A round column of 180 mm turns and rises through a 200 mm hole in the plastic floor of a scanner's bay, and liquid spilt on that floor must not run down the hole. The floor is ABS in two halves that part along the bay's middle plane and are taken off sideways for service; from that plane each half falls outward by 1°. Rubber strips on a beam above come down to 9 mm over the floor at the column, staff wipe the floor with disinfectant, and one piece is needed for each floor half, 60 a year.

Since the floor comes off in halves, the barrier must part with it. Each piece is half a flat ring, cut 0.4 mm short of the middle plane so that the two never clash. This leaves a slot of 0.8 mm at each side of the column, over the floor's own seam, and if it stayed open, liquid would creep through it to the hole. So both slots are filled with silicone sealant over the ring's whole width of 32 mm, and down through the floor's seam. It is laid on the edges of the first half before the second is pushed up to it, because from above it would hardly reach 8 mm down so narrow a slot. What squeezes out is wiped off, so that none touches the column. The sealant is cut when the halves come off, and laid anew when they go back.

It is 4 mm ABS V0 sheet, routed, painted and bonded to the floor. A laser would melt the edges and give off toxic fumes, hydrogen cyanide among them. Being the same plastic, it takes the same adhesive and grows with heat as the floor does. The 4 mm step holds back a film of liquid and leaves 5 mm under the rubber strips.

The bore is 186 mm, which leaves 3 mm round the column and covers 7 mm of the hole's open edge. The outside is 250 mm, so 25 mm of width lies on the floor for the glue. A flat piece can follow the 1° slope because each half lies on one slope only.

CAD program (FreeCAD, mm):

```python
"""Floor collar."""

import FreeCAD as App
import Part
from FreeCAD import Vector

SHELL_WALL = 4
SEAM = 0.4  # each half of floor and collar ends this far from the middle plane; silicone sealant fills the slot between them
COLLAR_BORE = 186
COLLAR_D = 250

collar = Part.makeCylinder(COLLAR_D / 2, SHELL_WALL)
collar = collar.cut(Part.makeCylinder(COLLAR_BORE / 2, SHELL_WALL))
half = Part.makeBox(2 * COLLAR_D, COLLAR_D, SHELL_WALL, Vector(-COLLAR_D, -COLLAR_D - SEAM, 0))
collar = collar.common(half).removeSplitter()

result = collar
Part.show(result)
```
